- Floor, front and back of a trough that catches thaw water under a cooling coil. Separate flat plates close its two ends.
- Datum: left end of the coil's housing, the cabinet's back wall, and the coil's underside. All in mm.
- The coil is 220 long and lies 48 to 148 forward of the wall. Pipe bends stick out 35 to the left and 54 to the right, and drip too.
- Drain elbow: an upright 19 mm stub, 230 to the right and 120 forward, with its rim 35 below the coil.
- M4 threads in the back wall: 5 to the left and 250 to the right, 15 below the coil.
- Cold, always damp, near food; removed for cleaning.
- 1,500 a year.

The drips decide the plan size. The trough reaches 45 mm to the left of the coil and 70 mm to the right, past the pipe bends at both ends, and comes 160 mm forward, 12 mm beyond the coil's front.

The front wall is only 15 mm high, which leaves 21 mm under the coil to see and wipe. That still holds about 0.7 litres if the drain is slow. The back wall rises to 33 mm, so the two screws pass through it above the water.

The outlet hole is 19.2 mm, a close fit for soldering the elbow with its rim flush, so no ring of water stands round it. The floor is level, so a film stays behind and is wiped out in cleaning.

It is 1.2 mm 304, folded twice, because it is never dry.

The model, in OpenSCAD:

```openscad
/*
Drip tray: floor, front and back.

Origin: left front bottom corner of the trough with its end plates on, which is 45 to the left of the coil,
160 forward of the wall and 36 below the coil. x runs right, y back to the wall, z up.
*/

$fn = 96;

T = 1.2;
DRAIN_D = 16;
TRAY_SIZE = [335, 160, 15, 33];
OUTLET = [275, 40];
CLEAR = 4.5;

l = TRAY_SIZE[0];
w = TRAY_SIZE[1];
h = TRAY_SIZE[2];
back = TRAY_SIZE[3];
PAN_SCREWS = [for (x = [40, l - 40]) [x, back - 12]];

eps = 0.01;

function arc(c, r, from, to, n = $fn / 4) =
    [for (i = [0:n]) let (a = from + (to - from) * i / n) c + r * [cos(a), sin(a)]];

// Sheet folded along x, with one inside radius of T
module sheet() {
    front_bend = [2 * T, 2 * T];
    back_bend = [w - 2 * T, 2 * T];

    translate([T, 0, 0])
        rotate([90, 0, 90])
            linear_extrude(l - 2 * T)
                polygon(concat(
                    [[0, h]],
                    arc(front_bend, 2 * T, 180, 270),
                    arc(back_bend, 2 * T, 270, 360),
                    [[w, back], [w - T, back]],
                    arc(back_bend, T, 360, 270),
                    arc(front_bend, T, 270, 180),
                    [[T, h]]
                ));
}

difference() {
    sheet();

    // Screw holes in the back
    for (p = PAN_SCREWS)
        translate([p[0], w - T - eps, p[1]])
            rotate([-90, 0, 0])
                cylinder(d = CLEAR, h = T + 2 * eps);

    // Drain hole in the floor
    translate([OUTLET[0], OUTLET[1], -eps])
        cylinder(d = DRAIN_D + 2 * 1.6, h = T + 2 * eps);
}
```
